A vane swings 270° in a closed air chamber and must hold 0.7 MPa from one side to the other. We need the seal between its steel core and the walls.

- Chamber: bore 28.4 mm, length 20 mm, corners 2.5 mm. The core is centred in it.
- Core: a 2.5 mm blade that ends 1.4 mm short of the walls, on a hub of 7 mm waist and 14 mm flares, whose end faces stand 0.3 mm off the floors.
- Open ball bearings, up to 14 mm across, lie flush in both floors; no air may reach them.
- A fixed wiper rubs on the hub, at 9 mm on the waist and 16 mm on the flares.
- The stop's flanks suit a vane 4.4 mm thick, which lands flat on them.
- Greased once, then dry air, 5 to 60 °C. Low friction counts: the actuator must start at 0.15 MPa.

A loose seal would need grooves in a blade only 2.5 mm thick, and could leak beneath itself. Nitrile of 70 Shore A is therefore vulcanised straight onto the steel in a mould.

One lip does all the sealing against the walls. It runs round the blade's edge and on round both ends of the hub sleeve, at 16 mm diameter, outside the 14 mm bearings, so these stay out of the pressure.

The lip is 1 mm wide and tapers to a 0.3 mm crest, to keep drag low. It is moulded 0.2 mm larger all round than the chamber. With 1.6 mm of rubber over the steel edge, that is 12.5% squeeze.

The thicker jacket beside the lip stops 0.4 mm short of the walls and never rubs. It puts 0.95 mm of rubber on each blade face to cushion the landing. On the hub a 1 mm sleeve gives the wiper a smooth surface without a joint.

The part in FreeCAD (millimetres):

```python
"""Vane seal 20. Nitrile of 70 Shore A vulcanised over hub and blade. One lip runs round the blade, and on round both ends of the sleeve."""

import FreeCAD as App
import Part
from FreeCAD import Vector
from math import hypot, radians, sqrt, tan

# The sizes that change with the frame size.
body_l = 29
bore_d = 28.4
front_corner = 2.5
rear_corner = 2.5
hub_d = 9
front_bearing_w = 3  # MR126 open
bearing_d = 14  # 687 open; both ends of the hub are sized for the larger bearing
blade_t = 2.5
vane_t = 4.4

EDGE = 0.3
FORGE_DRAFT = 7
BEARING_WALL, REAR_WALL = 1, 5
HUB_PLAY, BLADE_GAP, FLARE_ANGLE, FLARE_LAND = 0.3, 1.4, 60, 1.3
SLEEVE_T, JACKET_GAP, LIP_W, LIP_CREST = 1, 0.4, 1, 0.3
SQUEEZE = 0.2

front_wall = front_bearing_w + BEARING_WALL
chamber_l = body_l - front_wall - REAR_WALL
flare_d = bearing_d + 2 * SLEEVE_T


def lean(height, draft):
    return height * tan(radians(draft))


def outline(points, y=0):
    """A closed wire of (x, z) points; a point with a third number is reached by an arc of that radius, bulging to the right."""
    edges = []
    for a, b in zip(points, points[1:] + points[:1]):
        start, end = Vector(a[0], y, a[1]), Vector(b[0], y, b[1])
        if len(b) == 3:
            dx, dz = b[0] - a[0], b[1] - a[1]
            chord = hypot(dx, dz)
            rise = b[2] - sqrt(b[2] ** 2 - chord ** 2 / 4)
            middle = (start + end) * 0.5 + Vector(dz, 0, -dx) * (rise / chord)
            edges.append(Part.Arc(start, middle, end).toShape())
        else:
            edges.append(Part.LineSegment(start, end).toShape())
    return Part.Wire(edges)


def revolved(points):
    return Part.Face(outline(points)).revolve(Vector(0, 0, 0), Vector(0, 0, 1), 360)


def plate(points, thickness):
    """A plate of that outline, centred on the XZ plane."""
    return Part.Face(outline(points, -thickness / 2)).extrude(Vector(0, thickness, 0))


def hub_flank(gap):
    """The hub from front to rear, gap outside its rubber: a waist between two flares that cover the bearing bores."""
    waist, flare = hub_d / 2 + gap, flare_d / 2 + gap
    land = chamber_l / 2 - FLARE_LAND - lean(gap, FLARE_ANGLE / 2)
    foot = land - lean(flare - waist, 90 - FLARE_ANGLE)
    return [(flare, -land), (waist, -foot), (waist, foot), (flare, land)]


def hub_outline(gap, end):
    flare = flare_d / 2 + gap
    return [(0, -end), (flare, -end), *hub_flank(gap), (flare, end), (0, end)]


def vane_outline(gap):
    """The chamber's half section, gap inside its walls, from the axis."""
    r, h = bore_d / 2 - gap, chamber_l / 2 - gap
    front, rear = front_corner - gap, rear_corner - gap
    return [(0, -h), (r - front, -h), (r, front - h, front), (r, h - rear), (r - rear, h, rear), (0, h)]


def lip(points):
    """A plate of that outline whose edge tapers to a narrow crest."""
    blank = plate(points, LIP_W)
    edges = [e for e in blank.Edges if abs(abs(e.CenterOfMass.y) - LIP_W / 2) < 1e-6]
    return blank.makeChamfer((LIP_W - LIP_CREST) / 2, edges)


def blade_outline(inset):
    """The steel blade, which runs out into the rims of both flares."""
    rim = bearing_d / 2 - EDGE - lean(inset, 45 / 2)
    land = chamber_l / 2 - 2 * HUB_PLAY - inset
    h = chamber_l / 2 - BLADE_GAP - inset
    root = rim + land - h
    return [(0, -land), (rim, -land), (root, -h), *vane_outline(BLADE_GAP + inset)[1:-1],
            (root, h), (rim, land), (0, land)]


def make_core():
    """Origin: middle of the chamber. The blade faces +x."""
    hub = revolved(hub_outline(-SLEEVE_T, chamber_l / 2 - HUB_PLAY))
    inset = lean(blade_t / 2, FORGE_DRAFT)
    halves = [Part.makeLoft([outline(blade_outline(0)), outline(blade_outline(inset), y)], True, True)
              for y in (blade_t / 2, -blade_t / 2)]
    return hub.multiFuse(halves).removeSplitter()


core, blade_lip = make_core(), lip(vane_outline(-SQUEEZE))
face, crest, flare = chamber_l / 2 - HUB_PLAY, chamber_l / 2 + SQUEEZE, flare_d / 2
beyond = [(0, face), (flare - LIP_CREST - crest + face, face), (flare - LIP_CREST, crest), (flare + SLEEVE_T, crest),
          (flare + SLEEVE_T, chamber_l), (0, chamber_l)]

seal = revolved(hub_outline(0, chamber_l / 2 + SLEEVE_T))
seal = seal.fuse(plate(vane_outline(JACKET_GAP), vane_t)).removeSplitter()
seal = seal.fuse(blade_lip).removeSplitter()
for end in (1, -1):
    seal = seal.cut(revolved([(r, end * z) for r, z in beyond]))
seal = seal.cut(core)

result = seal.removeSplitter()
Part.show(result)
```
